Design the face of a small display robot, whose light shines out through a smoked band. The band is glued on outside, from 3 mm below the head's middle to 9 mm above it. At the vertical seam the face meets a back half with an oval edge 31 mm wide and 33 mm high, a crest 9 mm wide that tops out 17.6 mm above the middle, and round ears of 7.6 mm, centred 1 mm above the middle, that stand 2.2 mm out. A 1 mm light board lies just ahead of the seam and a 1.5 mm neck plate just behind it, both with holes of about 4 mm, 13 mm apart and 5 mm below the middle. Behind these the back half has 4 mm sockets, 0.8 mm deep, through which 2 mm screws reach 4.2 mm ahead of the seam. People lift the 1.43 kg robot by its head. The face may be 26 mm deep, and 3,000 are made a year.

The face is a hollow ABS moulding with a 1.5 mm wall, 22 mm deep. It narrows all the way from the seam, so it draws straight out of a simple two-part mould.

Two sleeves do all the locating, each with an ABS pin cemented into it. The sleeve stops 1 mm ahead of the seam, as a shoulder for the light board, and the pin goes on as a 3.9 mm spigot through board and neck plate and 0.6 mm into the back half's socket. The head can then be stacked face down without a jig. When the robot is lifted, each spigot bears about 7 N sideways. That bends the sleeve's foot, 21 mm away, with about 11 MPa, of the 40 that ABS takes.

The pins are turned from ABS rod, 10 mm long and chamfered 0.3 mm at both ends. Their 1.6 mm screw holes run right through, which lets the air out of the sleeves as the pins go in. A screw bites along 6.3 mm. A punch with a recess 3.1 mm deep presses each pin in until it lands on the sleeve. The pin then sits 6.9 mm deep, and its 85 mm2 of cement bear a screw's pull of some 200 N at 2.4 MPa, of the 5 or so that they hold when cured. The cement is spread thinly, so that none runs down and softens the face.

Bosses moulded in one with their spigots would be too thick for a 1.5 mm wall, and would leave sink marks on the face: ahead of 9 mm screw holes they would be solid and over 5 mm thick. Deeper screw holes would not do: they would still leave the bosses 2 mm thick all round, and need core pins so slender that they bend. The sleeves are at most 0.9 mm thick at the foot, with a 4 mm bore down to the face's 1.5 mm wall. A solid crest would sink too, being up to 3.8 mm thick, so it is hollowed from the seam to a wall of 1.5 to 1.7 mm.

The window is about 20 by 8 mm. That leaves a strip of about 2 mm above and below it on which the band is glued. It is cut straight from the front, so the cavity forms it without a slide.

The model, in CadQuery:

```python
"""Head front."""

import math
import cadquery as cq

DRAFT, BORE_DRAFT = 0.6, 0.25  # degrees, outside and inside the sleeves
HEAD_WALL = 1.5
FACE_ROWS = [(0, 15.5, 16.5, 0), (-5.5, 15, 16, -0.1), (-11, 13.2, 14.2, -1), (-16.5, 9.8, 11, -2.6), (-22, 4.4, 5.4, -5)]
CREST_W, CREST_TOP, CREST_L = 9, 17.6, 9
VISOR_Z = (-3, 9)
EAR_D, EAR_H, EAR_Z = 7.6, 2.2, 1
HEAD_SCREWS = [(-6.5, -5), (6.5, -5)]
HEAD_PILOT = 4  # bore of the sleeves; separate pins, 3.9 x 10, are cemented into them and stand out 3.1
LIGHT_BOARD = (23, 17, 1)


def head_form(rows, inset=0, past=0):
    """One half of the head, from the seam; with an inset it is the room inside, and runs past the seam."""
    way, sections = math.copysign(1, rows[1][0]), []
    for k, (y, a, b, z) in enumerate(rows):
        before, after = rows[max(k - 1, 0)], rows[min(k + 1, len(rows) - 1)]
        last = k == len(rows) - 1
        wall = inset * (0.55 if last else math.hypot(1, (before[1] - after[1]) / (before[0] - after[0])))
        y = y - way * (inset * last + past * (k == 0))
        sections.append(cq.Wire.makeEllipse(a - wall, b - wall, cq.Vector(0, y, z), cq.Vector(0, -1, 0), cq.Vector(1, 0, 0)))
    return cq.Workplane(obj=cq.Solid.makeLoft(sections))


def crest(inset=0):
    """The half of the crest on one side of the seam; with an inset, the room inside it, which opens into the head's."""
    narrow, low, low_end, top_end = 0.8, 15.1, 13.6, CREST_TOP - 1
    return (
        cq.Workplane("XZ", origin=(0, 0, (low + CREST_TOP) / 2 - inset))
        .rect(CREST_W - 2 * inset, CREST_TOP - low)
        .workplane(offset=CREST_L - inset, origin=(0, 0, (low_end + top_end) / 2 - inset))
        .rect(CREST_W - 2 * narrow - 2 * inset, top_end - low_end)
        .loft(ruled=True)
    )


def ears(inset=0):
    """The halves of the two round ears that lie on one side of the seam; with an inset, the room inside them."""
    r, tip = EAR_D / 2 - inset, FACE_ROWS[0][1] + EAR_H - inset
    section = (
        cq.Sketch()
        .polygon([(tip, 0), (tip - 0.04 * r, r), (-tip + 0.04 * r, r), (-tip, 0), (tip, 0)])
        .vertices(">Y")
        .fillet(0.3 * r)
    )
    return cq.Workplane("XZ", origin=(0, 0, EAR_Z)).placeSketch(section).revolve(180, (0, 0, 0), (1, 0, 0))


def head_bosses(rows, d, y0, y1):
    return (
        cq.Workplane("ZX", origin=(0, y0, 0))
        .pushPoints([(z, x) for x, z in HEAD_SCREWS])
        .circle(d / 2)
        .extrude(y1 - y0, taper=DRAFT)
        .intersect(head_form(rows, HEAD_WALL / 2))
    )


def face_window():
    z0, z1 = VISOR_Z[0] + 2.1, VISOR_Z[1] - 1.7
    opening = cq.Sketch().rect(z1 - z0, 20.6).vertices().fillet(2)
    return cq.Workplane("ZX", origin=(0, -26, (z0 + z1) / 2)).placeSketch(opening).extrude(20, taper=3)


def make_head_front():
    shoulder = LIGHT_BOARD[2]
    # bored right through; the face's wall closes them
    bores = (
        cq.Workplane("XZ", origin=(0, -shoulder, 0))
        .pushPoints(HEAD_SCREWS)
        .circle(HEAD_PILOT / 2)
        .extrude(22 - shoulder, taper=BORE_DRAFT)
    )
    sleeves = head_bosses(FACE_ROWS, 5.6, -22, -shoulder).cut(bores)
    return (
        head_form(FACE_ROWS)
        .union(crest())
        .union(ears())
        .cut(head_form(FACE_ROWS, HEAD_WALL, 0.5))
        .cut(crest(HEAD_WALL))
        .cut(ears(HEAD_WALL))
        .union(sleeves)
        .cut(face_window())
    )


result = make_head_front()
```
